Motors reach our customers with a bare shaft end, and it must arrive without dents or rust spots. Design a cover that a fitter pulls off by hand and throws away.

From the shaft's shoulder outward, the end is 22 mm across and 50 long. A 6 mm wide key lies on it from 5 to 45 mm, with its top 13.5 mm from the shaft's centre. Nothing else stands in front of the shoulder within 50 mm of the centre.

The cover must stay on through packing and transport without any tool or tape, and it goes on over an oiled shaft. It should be easy to see. Cost counts above all, at 30,000 a year.

A throwaway cover that grips by itself should be one soft moulding. Low-density polyethylene stretches over the shaft and doesn't scratch it, and yellow is easy to see. The wall is 1.2 mm throughout.

The cap is 53 mm long, with a ridge on one side that makes room for the key. The bore is drafted and slightly loose, so it doesn't grip by itself. Three ribs inside do that. They clear the shaft by 0.25 mm at the mouth and press on it by 0.25 at the closed end, so the cap starts easily and tightens as it goes home.

A 4 mm hole in the end lets the air out, which would otherwise push the cap off an oiled shaft. A collar 32 mm across at the mouth gives fingers something to pull, and the mould parts there.

CAD program (CadQuery, mm):

```python
"""Shaft cap."""

import cadquery as cq

END_D = 22
KEY_W = 6
CAP_L, CAP_WALL, COLLAR_D, CAP_VENT = 53, 1.2, 31, 4
CAP_RIBS, CAP_GRIP = 3, 0.25  # ribs inside, and how far the shaft presses them back


def block(x, length, width, corner, height, angle):
    """A drafted block that stands on z = 0, with its upright edges rounded."""
    foot = cq.Sketch().rect(length, width).vertices().fillet(corner)
    return cq.Workplane("XY", origin=(x, 0, 0)).placeSketch(foot).extrude(height, taper=angle)


def cap_form(wall):
    """The cap's outside, or with no wall the room for shaft and key; the mouth is at z = 0."""
    length = CAP_L - CAP_WALL + wall
    r = END_D / 2 + wall
    return (
        cq.Workplane("XZ")
        .polyline([(0, 0), (r + 0.65, 0), (r + 0.15, length), (0, length)])
        .close()
        .revolve(360, (0, 0, 0), (0, 1, 0))
        .faces(">Z")
        .edges()
        .fillet(0.4 + wall)
        .union(
            block(
                END_D / 2 - 1,
                8.2 + 2 * wall,
                KEY_W + 1.2 + 2 * wall,
                0.6 + wall,
                length - 3,
                0.5,
            )
        )
    )


collar = cq.Solid.makeCone(COLLAR_D / 2 + 0.5, COLLAR_D / 2 + 0.3, 1.6)
rib = cq.Solid.makeCone(CAP_GRIP + 0.5, CAP_GRIP + 1, CAP_L - CAP_WALL)
ribs = (
    cq.Workplane("XY")
    .polarArray(END_D / 2 + 1, 180 / CAP_RIBS, 360, CAP_RIBS)
    .eachpoint(lambda loc: rib.moved(loc))
)

cap = (
    cap_form(CAP_WALL)
    .union(cq.Workplane(obj=collar))
    .cut(cap_form(0).cut(ribs))
    .cut(cq.Workplane("XY").circle(CAP_VENT / 2).extrude(CAP_L + 1))
)

result = cap
```
